Middle section of the front right corner of a vehicle's electrical cabinet, with the operator's buttons on its front. Measure from the cabinet's front face, its right flank and the floor.
- Corner skins below and above end at 644 and begin at 1,441 mm.
- The flank's removable panel begins 79 mm back.
- A door, 40 mm deep, begins 129 mm in from the flank.
- Inside stands a 40 mm square frame tube, its front 60 mm back and its outer side 3 mm in. The corner is fixed to it for good.
- Three buttons with M22 necks and a locating lug sit 62 mm in from the flank, at 1,290, 1,235 and 1,178 mm. They reach 40 mm inward, and the top one is an emergency stop that gets struck.
- Gaps to other skins: about 2 mm.
- 20 a year.

An emergency stop needs a front that doesn't give when someone hits it. I fold the corner from one 3 mm mild steel sheet, 793 mm high, with a bend on each side of the button face. That face is 120 mm wide, so the buttons sit almost in its middle and 9 mm remain to the door.

The flank side runs 77 mm back. It overlaps the frame tube by 17 mm, enough for a weld, and stops 2 mm before the removable panel. On the door side the sheet turns in again by 50 mm. This return stiffens the free edge and screens the buttons' 40 mm deep bodies when the door is open.

The holes are 22.5 mm, each with a 3.2 mm notch for the button's lug, so a twisted stop button can't turn in the sheet. Holes and notches are laser-cut in the flat.

The part in CadQuery (millimetres):

```python
"""Right button corner."""

import cadquery as cq

PANEL_HOLE = 22.5
PANEL_NOTCH = (3.2, 13)
CAB_X = 700
SKIN = 3
CORNER_W, CORNER_SIDE, CORNER_RETURN = 120, 77, 50
SEAM_Z, SEAM = (645, 1440), 2
BUTTON_X, BUTTON_Z = 638, (1290, 1235, 1178)  # stop, start, reset

low, high = SEAM_Z[0] + SEAM / 2, SEAM_Z[1] - SEAM / 2
bend, h = 2 * SKIN, high - low

skin = (
    cq.Workplane("XZ")
    .moveTo(CORNER_SIDE, 0)
    .lineTo(bend, 0)
    .tangentArcPoint((0, bend), relative=False)
    .lineTo(0, CORNER_W - bend)
    .tangentArcPoint((bend, CORNER_W), relative=False)
    .lineTo(CORNER_RETURN, CORNER_W)
    .lineTo(CORNER_RETURN, CORNER_W - SKIN)
    .lineTo(bend, CORNER_W - SKIN)
    .tangentArcPoint((SKIN, CORNER_W - bend), relative=False)
    .lineTo(SKIN, bend)
    .tangentArcPoint((bend, SKIN), relative=False)
    .lineTo(CORNER_SIDE, SKIN)
    .close()
    .extrude(h)
)

width, reach = PANEL_NOTCH
front = cq.Plane(origin=(0, 0, 0), xDir=(0, 0, 1), normal=(1, 0, 0))
buttons = [(CAB_X - BUTTON_X, z - low) for z in BUTTON_Z]
holes = cq.Workplane(front).pushPoints(buttons).circle(PANEL_HOLE / 2).extrude(SKIN)
notches = (
    cq.Workplane(front)
    .pushPoints([(x, y + reach / 2) for x, y in buttons])
    .rect(width, reach)
    .extrude(SKIN)
)

result = skin.cut(holes).cut(notches)
```
